Frame of a one-hand block plane. Datum: centre line, y from the toe, z up from the sole.
- Blade 41.3 × 2 mm, rising at 21° from y 45.5 at the sole, skewing 1.9° each way. It is pressed down with 660 N at 12 mm and 600 N at 75 mm up the slope.
- Clamp screw, 9/32-24, square to the blade, 42 mm up. Round it turns a 1.9 mm thick lever with an 11.25 mm eye, its underside 4 mm below the blade. A 0.64 mm retaining ring for a 7/16 in shaft, with a 10 mm groove, holds it down. A 4.8 mm rivet head stands 1.2 mm out of its underside, 10 mm up the slope from the screw's axis.
- Rocker, 2.28 mm thick, on a 4 mm cross dowel at y 118.5, z 20.5.
- Upright 9/32-24 post at y 154; its wheel stops at z 12.5.
- Mouth plate 43.6 × 3 mm, flush with the sole, sliding 4.5 mm; its 10.6 mm boss runs from y 19.8 to 24.3.
- Lever on top at z 11.5, with a 3.8 mm pivot at y 37.
- Sole at least 145 mm long, width at most 60 mm; gripped by its sides.
- Thrust 150 N; 20,000 a year.

Cast iron gives a hard-wearing sole, and sand casting forms bed, bosses and cheeks in one piece at this volume. Sole, sides, bed and bosses get about 1.5 mm of stock, and the channel has 1.5° of draft.

The 43.8 mm channel leaves the blade room to skew. The bed supports it from 2.7 mm behind the edge, and a pedestal takes the rear load. A 2.5 mm gap in the pedestal holds the rocker. The dowel's axis passes about 4 mm above the cheeks, so a drill and reamer reach it from the side.

A grooved 11.1 mm spigot round the screw hole carries the lever's eye. The post's hole is blind and leaves 2 mm of sole.

The body is 165 × 51 mm, and its cheeks rise to about 32 mm. Oval hollows 1.2 mm deep give the fingers a grip. They leave about 1.8 mm of wall, the thinnest place in the cheeks.

The part in FreeCAD (millimetres):

```python
"""Body."""

import FreeCAD as App
import Part
from FreeCAD import Vector
from math import atan, cos, degrees, radians, sin, sqrt, tan

POST_THREAD = 7.14
LENGTH, WIDTH, END_R, CORNER_R, CHEEK_CHAMFER = 165, 51, 62, 1.5, 0.5
CHANNEL, DRAFT, STOCK = 43.8, 1.5, 1.5
CHEEK = [(-5, 7.8), (24, 12.7), (75, 39.1), (121.5, 13.6), (157, 10.3), (160.5, 4)]  # corners of the top line
CHEEK_R = [90, 50, 70, 7]
TOE_FLOOR, HEEL_FLOOR = 6, 4
PAD_W, PAD_FRONT, PAD_TOP, RIB_FRONT, RIB_TOP = 18, 11, 11.5, 35.5, 10.5
MOUTH_FRONT, MOUTH_REAR, MOUTH_R = 40.5, 48, 2.5  # the mouth and its milled corners
HOLLOW_AT, HOLLOW_L, HOLLOW_H, HOLLOW_DEPTH, HOLLOW_END_R, HOLLOW_R = (75, 18.5), 32, 17.5, 1.2, 6.3, 6.35
EDGE_Y, BED_ANGLE, BED_END = 45.5, 21, 70  # the bed under the iron
BOSS_Y, BOSS_D, SPIGOT_D, SPIGOT_TOP, SCREW_HOLE, RELIEF_AT, RELIEF_DEPTH = 86, 15.5, 11.1, -0.3, -13.5, 7, 1.6
PEDESTAL_Y, PEDESTAL_L, PEDESTAL_W, GAP_W, GAP_FLOOR = 116.5, 15, 11, 2.5, 13
PLINTH_W, PLINTH_FRONT, PLINTH_END, PLINTH_TOP = 16, 106.5, 138, 6.5
POST_Y, POST_BOSS_D = 154, 13.5
POST_BOSS_TOP, POST_HOLE = 12.5, 2  # the post is driven home on the floor of a blind tapped hole
BED = App.Placement(Vector(0, EDGE_Y, 0), App.Rotation(Vector(1, 0, 0), BED_ANGLE))
SCREW_AT = 42
PIVOT_Y = 37
PLATE_T = 3
TOE_SLOT_W = 11.5
ECC_NEAR = 12.7
ECC_FAR = 17.2
ECC_HOLE_D = 4
ECC_HOLE_DEPTH = 5.5
BEAD_AT = 12.35
WHEEL_Z = 17.6
PIN_Y = 118.5
PIN_Z = 20.5
PIN_HOLE = 3.99
PIN_SPOT_D = 4.8
PIN_SPOT_AT = 4.8
TOOTH_ARM = 7.7
FORK_ARM = POST_Y - BEAD_AT - PIN_Y
ROCKER_POSE = degrees(atan((WHEEL_Z - PIN_Z) / FORK_ARM))
GROOVE_AT = BED.inverse().multVec(Vector(0, PIN_Y, PIN_Z)).y - TOOTH_ARM * sin(radians(ROCKER_POSE))  # a new iron has the tooth in its first groove
LAT_T = 1.9
LAT_SEAT = -4
RING_GROOVE_D = 10
RING_GROOVE_W = 0.75


def fillet_polyline(points, radii, x):
    """A closed line through the (y, z) points at x, its inner corners rounded; radius 0 leaves a corner sharp."""
    points = [Vector(x, *p) for p in points]
    edges = []
    last = points[0]
    for before, corner, after, r in zip(points, points[1:], points[2:], radii):
        if r == 0:
            edges.append(Part.LineSegment(last, corner).toShape())
            last = corner
            continue
        u, v = (before - corner).normalize(), (after - corner).normalize()
        half = u.getAngle(v) / 2
        start, end = corner + u * (r / tan(half)), corner + v * (r / tan(half))
        middle = corner + (u + v).normalize() * (r / sin(half) - r)
        edges.append(Part.LineSegment(last, start).toShape())
        edges.append(Part.Arc(start, middle, end).toShape())
        last = end
    edges.append(Part.LineSegment(last, points[-1]).toShape())
    edges.append(Part.LineSegment(points[-1], points[0]).toShape())
    return Part.Wire(edges)


def rounded_rect(width, length, r):
    x, y = width / 2 - r, length / 2 - r
    centres = [Vector(x, y, 0), Vector(-x, y, 0), Vector(-x, -y, 0), Vector(x, -y, 0)]
    sides = [Vector(1, 0, 0), Vector(0, 1, 0), Vector(-1, 0, 0), Vector(0, -1, 0)]
    edges = []
    for i in range(4):
        c, following = centres[i], centres[(i + 1) % 4]
        u, v = sides[i], sides[(i + 1) % 4]
        edges.append(Part.Arc(c + u * r, c + (u + v) * (r / sqrt(2)), c + v * r).toShape())
        edges.append(Part.LineSegment(c + v * r, following + v * r).toShape())
    return Part.Wire(edges)


def drafted_block(width, length, r, height, taper):
    """A block on a rounded rectangle, its sides leaning inwards by the taper."""
    inset = height * tan(radians(taper))
    bottom = rounded_rect(width, length, r)
    top = rounded_rect(width - 2 * inset, length - 2 * inset, r - inset)
    top.translate(Vector(0, 0, height))
    faces = [Part.Face(bottom), Part.Face(top)]
    for low, high in zip(bottom.Edges, top.Edges):
        a, b = low.valueAt(low.FirstParameter), low.valueAt(low.LastParameter)
        d, c = high.valueAt(high.FirstParameter), high.valueAt(high.LastParameter)
        if isinstance(low.Curve, Part.Circle):
            faces.append(Part.LineSegment(a, d).toShape().revolve(low.Curve.Center, Vector(0, 0, 1), 90))
        else:
            faces.append(Part.Face(Part.makePolygon([a, b, c, d, a])))
    return Part.Solid(Part.Shell(faces))


def on_bed(shape):
    """Take a shape from the bed's own coordinates to its place in the body."""
    shape.Placement = BED.multiply(shape.Placement)
    return shape


def sole_block():
    """The outline of the sole, drawn up to the full height."""
    side = WIDTH / 2
    end = END_R - sqrt(END_R**2 - side**2)
    outline = Part.Wire([
        Part.Arc(Vector(-side, end, 0), Vector(0, 0, 0), Vector(side, end, 0)).toShape(),
        Part.LineSegment(Vector(side, end, 0), Vector(side, LENGTH - end, 0)).toShape(),
        Part.Arc(Vector(side, LENGTH - end, 0), Vector(0, LENGTH, 0), Vector(-side, LENGTH - end, 0)).toShape(),
        Part.LineSegment(Vector(-side, LENGTH - end, 0), Vector(-side, end, 0)).toShape(),
    ])
    block = Part.Face(outline).extrude(Vector(0, 0, 40))
    return block.makeFillet(CORNER_R, [e for e in block.Edges if e.BoundBox.ZLength > 1])


def make_body_casting():
    """The cast body on its finished outline, with stock on the inner faces that are machined."""
    bed_z = lambda y: (y - EDGE_Y) * tan(radians(BED_ANGLE)) + STOCK / cos(radians(BED_ANGLE))

    # the sand between the cheeks: toe, rib, throat, bed and heel
    floor = [
        (-5, TOE_FLOOR), (RIB_FRONT - 0.5, TOE_FLOOR), (RIB_FRONT, RIB_TOP), (MOUTH_FRONT + STOCK, RIB_TOP),
        (MOUTH_FRONT + STOCK + 0.3, bed_z(MOUTH_REAR + 2)), (MOUTH_REAR + 2, bed_z(MOUTH_REAR + 2)), (BED_END, bed_z(BED_END)),
        (BED_END + 0.5, HEEL_FLOOR), (LENGTH + 5, HEEL_FLOOR), (LENGTH + 5, 40), (-5, 40),
    ]
    top_w = CHANNEL / 2 + 40 * tan(radians(DRAFT))
    section = [(-CHANNEL / 2, 0), (CHANNEL / 2, 0), (top_w, 40), (-top_w, 40), (-CHANNEL / 2, 0)]
    walls = Part.Face(Part.makePolygon([Vector(x, -LENGTH, z) for x, z in section])).extrude(Vector(0, 3 * LENGTH, 0))
    channel = (
        Part.Face(fillet_polyline(floor, [2, 2, 0, 2, 0, 0, 2, 0, 0], -WIDTH))
        .extrude(Vector(2 * WIDTH, 0, 0))
        .common(walls)
    )
    channel = channel.makeFillet(
        1.8, [e for e in channel.Edges if abs(e.CenterOfMass.x) > 20 and e.BoundBox.ZMax < 20]
    )

    # screw boss and pedestal
    pedestal = drafted_block(PEDESTAL_W, PEDESTAL_L, 2, 30, DRAFT).translated(Vector(0, PEDESTAL_Y, HEEL_FLOOR))
    above_bed = on_bed(Part.makeBox(4 * WIDTH, 2 * LENGTH, 2 * WIDTH, Vector(-2 * WIDTH, -LENGTH, STOCK)))
    boss = Part.makeCone(BOSS_D / 2, BOSS_D / 2 - 30 * tan(radians(DRAFT)), 30, Vector(0, BOSS_Y, HEEL_FLOOR))
    seats = boss.fuse(pedestal).cut(above_bed)

    cheek_outline = CHEEK + [(LENGTH + 5, CHEEK[-1][1]), (LENGTH + 5, -STOCK), (CHEEK[0][0], -STOCK)]
    cheeks = Part.Face(fillet_polyline(cheek_outline, CHEEK_R + [0, 0, 0], -WIDTH)).extrude(Vector(2 * WIDTH, 0, 0))
    # the pedestal's plinth runs back under the rocker
    plinth = drafted_block(PLINTH_W, PLINTH_END - PLINTH_FRONT, 3, PLINTH_TOP - HEEL_FLOOR, DRAFT).translated(
        Vector(0, (PLINTH_FRONT + PLINTH_END) / 2, HEEL_FLOOR)
    )
    # boss for the post
    post_boss_h = POST_BOSS_TOP + STOCK - HEEL_FLOOR
    post_boss = Part.makeCone(
        POST_BOSS_D / 2, POST_BOSS_D / 2 - post_boss_h * tan(radians(3)), post_boss_h, Vector(0, POST_Y, HEEL_FLOOR)
    )
    casting = sole_block().common(cheeks).cut(channel).removeSplitter()
    casting = casting.fuse(seats).fuse(plinth).fuse(post_boss).removeSplitter()
    for z in (HEEL_FLOOR, PLINTH_TOP):
        levels = [f for f in casting.Faces if f.BoundBox.ZLength < 0.01 and abs(f.CenterOfMass.z - z) < 0.01]
        inner_wires = [w for f in levels for w in f.Wires if not w.isSame(f.OuterWire)]
        casting = casting.makeFillet(2, [e for w in inner_wires for e in w.Edges])

    # low rib from cheek to cheek
    rib_outline = [(-5, 0), (-2.2, 0), (-2, 4), (2, 4), (2.2, 0), (5, 0), (5, -1), (-5, -1)]
    rib = (
        Part.Face(fillet_polyline(rib_outline, [2, 1.5, 1.5, 2, 0, 0], 1 - WIDTH / 2))
        .extrude(Vector(WIDTH - 2, 0, 0))
        .translated(Vector(0, BOSS_Y, HEEL_FLOOR))
    )
    return casting.fuse(rib).fuse(pad()).removeSplitter()


def pad():
    """The raised pad under the eccentric lever, blended into the toe."""
    raised = drafted_block(PAD_W + 1.6, 36, 6, PAD_TOP + STOCK - TOE_FLOOR, 8).translated(
        Vector(0, PAD_FRONT - 0.8 + 18, TOE_FLOOR)
    )
    toe = Part.makeBox(40, 60, 1, Vector(-20, -10, TOE_FLOOR - 1))
    limits = Part.makeBox(36, 36, 10, Vector(-18, MOUTH_FRONT + STOCK + 0.1 - 36, TOE_FLOOR))
    blended = toe.fuse(raised).removeSplitter()
    foot = []
    for e in blended.Edges:
        c = e.CenterOfMass
        if abs(c.x) < 15 and 0 < c.y < 48 and abs(c.z - TOE_FLOOR) < 0.1:
            foot.append(e)
    return blended.makeFillet(3, foot).common(limits)


def make_hollow():
    """The cutter for a finger hollow: an oval of four arcs with a rounded edge."""
    rim = sqrt(HOLLOW_DEPTH * (2 * HOLLOW_R - HOLLOW_DEPTH))
    a, b, r = HOLLOW_L / 2 - rim, HOLLOW_H / 2 - rim, HOLLOW_END_R - rim  # the flat floor
    side_r = ((a - r) ** 2 + b**2 - r**2) / (2 * (b - r))
    # the arcs of the outline, HOLLOW_R outside the floor, meet at (x, y)
    k = (side_r + HOLLOW_R) / (side_r - r)
    x, y = (a - r) * k, (side_r - b) * (k - 1)
    centre = Vector(WIDTH / 2 - HOLLOW_DEPTH, *HOLLOW_AT)
    corners = [centre + Vector(0, *p) for p in [(-x, -y), (x, -y), (x, y), (-x, y)]]
    middles = [centre + Vector(0, *p) for p in [(0, -b - HOLLOW_R), (a + HOLLOW_R, 0), (0, b + HOLLOW_R), (-a - HOLLOW_R, 0)]]
    outline = Part.Wire([Part.Arc(corners[i], middles[i], corners[(i + 1) % 4]).toShape() for i in range(4)])
    cutter = Part.Face(outline).extrude(Vector(2 * HOLLOW_R, 0, 0))
    floor = min(cutter.Faces, key=lambda f: f.CenterOfMass.x)
    return cutter.makeFillet(HOLLOW_R, floor.Edges)


hollow = make_hollow()
body = make_body_casting()
body = body.makeChamfer(
    CHEEK_CHAMFER,
    [e for e in body.Edges if abs(e.CenterOfMass.x) > WIDTH / 2 - 0.01 and e.BoundBox.ZMin > 1],
)
body = body.cut(hollow).cut(hollow.mirror(Vector(0, 0, 0), Vector(1, 0, 0)))

# top of the pad
body = body.cut(Part.makeBox(PAD_W + 4, 2 * MOUTH_REAR, 3, Vector(-PAD_W / 2 - 2, -MOUTH_REAR, PAD_TOP)))

# recess for the mouth plate
recess_end = MOUTH_REAR - MOUTH_R
body = body.cut(Part.makeBox(CHANNEL, 2 * recess_end, PLATE_T, Vector(-CHANNEL / 2, -recess_end, 0)))

# mouth, and the slot for the plate's boss
mouth = (
    Part.Face(rounded_rect(CHANNEL, MOUTH_REAR - MOUTH_FRONT, MOUTH_R))
    .extrude(Vector(0, 0, PAD_TOP + 3))
    .translated(Vector(0, (MOUTH_FRONT + MOUTH_REAR) / 2, 0))
)
slot_r, slot_front, slot_rear = TOE_SLOT_W / 2, PIVOT_Y - ECC_FAR, PIVOT_Y - ECC_NEAR
toe_slot = Part.Face(Part.Wire([
    Part.Arc(Vector(-slot_r, slot_front, 0), Vector(0, slot_front - slot_r, 0), Vector(slot_r, slot_front, 0)).toShape(),
    Part.LineSegment(Vector(slot_r, slot_front, 0), Vector(slot_r, slot_rear, 0)).toShape(),
    Part.Arc(Vector(slot_r, slot_rear, 0), Vector(0, slot_rear + slot_r, 0), Vector(-slot_r, slot_rear, 0)).toShape(),
    Part.LineSegment(Vector(-slot_r, slot_rear, 0), Vector(-slot_r, slot_front, 0)).toShape(),
])).extrude(Vector(0, 0, PAD_TOP + 3))
body = body.cut(mouth).cut(toe_slot)

# bed, and the rear seat on the pedestal
bed = on_bed(
    Part.Face(rounded_rect(CHANNEL, 33, 3.2)).extrude(Vector(0, 0, 5)).translated(Vector(0, -0.3 + 33 / 2, 0))
)
rear_seat = on_bed(Part.makeBox(20, 26, 5, Vector(-10, GROOVE_AT - 13, 0)))
body = body.cut(bed).cut(rear_seat)

# seat and spigot for the lateral lever
seat_at = Vector(0, SCREW_AT, LAT_SEAT)
lat_seat = on_bed(Part.makeCylinder(12, 6, seat_at).cut(Part.makeCylinder(SPIGOT_D / 2, 6, seat_at)))
# groove for the retaining ring
groove_at = Vector(0, SCREW_AT, LAT_SEAT + LAT_T)
ring_groove = on_bed(
    Part.makeCylinder(SPIGOT_D, RING_GROOVE_W, groove_at).cut(
        Part.makeCylinder(RING_GROOVE_D / 2, RING_GROOVE_W, groove_at)
    )
)
# room for the rivet head under the lever
relief = on_bed(
    Part.makeBox(BOSS_D, 4, 2 * RELIEF_DEPTH, Vector(-BOSS_D / 2, SCREW_AT + RELIEF_AT, LAT_SEAT - RELIEF_DEPTH))
)
body = body.cut(lat_seat).cut(ring_groove).cut(relief)

body = body.cut(on_bed(Part.makeCylinder(8, 4, Vector(0, SCREW_AT, SPIGOT_TOP))))
body = body.cut(on_bed(Part.makeCylinder(POST_THREAD / 2, SPIGOT_TOP - SCREW_HOLE, Vector(0, SCREW_AT, SCREW_HOLE))))

body = body.cut(Part.makeCylinder(9, 3, Vector(0, POST_Y, POST_BOSS_TOP)))
body = body.cut(Part.makeCylinder(POST_THREAD / 2, POST_BOSS_TOP - POST_HOLE, Vector(0, POST_Y, POST_HOLE)))

body = body.cut(Part.makeCylinder(ECC_HOLE_D / 2, ECC_HOLE_DEPTH, Vector(0, PIVOT_Y, PAD_TOP - ECC_HOLE_DEPTH)))

# gap for the rocker
body = body.cut(Part.makeBox(GAP_W, 20, 20, Vector(-GAP_W / 2, PEDESTAL_Y - 10, GAP_FLOOR)))

# spot-faced and reamed for the rocker's pin
pin_side = Vector(-PIN_SPOT_AT - 1, PIN_Y, PIN_Z)
body = body.cut(Part.makeCylinder(PIN_SPOT_D / 2, 1, pin_side, Vector(1, 0, 0)))
body = body.cut(Part.makeCylinder(PIN_HOLE / 2, PEDESTAL_W + 2, pin_side, Vector(1, 0, 0)))

result = body.removeSplitter()
Part.show(result)
```
